In a press actuator four angular contact bearings sit on one shaft, and a pair of spacers between the third and fourth sets their preload. This is the spacer on the shaft.

The shaft is 40.02 mm across and turns at up to 900 rpm. The bearings' inner rings offer flat faces from 42 to 55 mm on both sides. The outer spacer is 8 mm wide with a 68 mm bore, and feeds grease inward through cross holes. The two widths must agree within 0.005 mm.

A locknut clamps the inner rings; the pressing thrust does not pass through this part. 300 sets a year.

Width is the one size that matters, so this is a plain ring that grinds easily. I turn it from C45 and grind it to 8 mm beside its outer partner, which makes the two agree whatever their exact width.

The bore is 40.05 mm and slips over the shaft with 0.03 mm of play, so the ring sits flat against the bearings and isn't held by a press fit. At 54 mm outside it stays within the inner rings' faces. That leaves 7 mm to the outer spacer, where grease can spread to both sides. Chamfers of 0.5 mm keep burrs off the clamping faces.

CAD program (build123d, mm):

```python
"""Inner spacer."""

from math import dist
from build123d import *

FIT = 0.05  # added to the journal's nominal 40 for the bore; on the shaft's real 40.02 it leaves 0.03 of play
EDGE = 0.5  # lead-in chamfer
JOURNAL_D = 40
SPACER_W = 8
INNER_SPACER_D = 54


def corners(outside, inside):
    """The (radius, z) corners of a turned piece. Both lists rise in z and hold (diameter, z) or (diameter, z, chamfer)."""
    ring = [(c[0] / 2, *c[1:]) for c in [*outside, *inside[::-1]]]
    points = []
    for before, here, after in zip(ring[-1:] + ring, ring, ring[1:] + ring[:1]):
        if len(here) == 2:
            points.append(here)
            continue
        for other in (before, after):
            part = here[2] / dist(here[:2], other[:2])
            points.append((here[0] + (other[0] - here[0]) * part, here[1] + (other[1] - here[1]) * part))
    return points


def section(outside, inside=None):
    """Half the section of a turned piece, to be revolved about Z."""
    inside = inside or [(0, outside[0][1]), (0, outside[-1][1])]
    with BuildSketch(Plane.XZ) as half:
        Polygon(*corners(outside, inside), align=None)
    return half.sketch


def step(d, z0, z1, lower=0, upper=0):
    """A length of one diameter, with a chamfer at either end."""
    return [(d, z0, lower) if lower else (d, z0), (d, z1, upper) if upper else (d, z1)]


INNER_SPACER = (step(INNER_SPACER_D, 0, SPACER_W, EDGE, EDGE), step(JOURNAL_D + FIT, 0, SPACER_W, EDGE, EDGE))

with BuildPart() as spacer:
    revolve(section(*INNER_SPACER), Axis.Z)

result = spacer.part
```
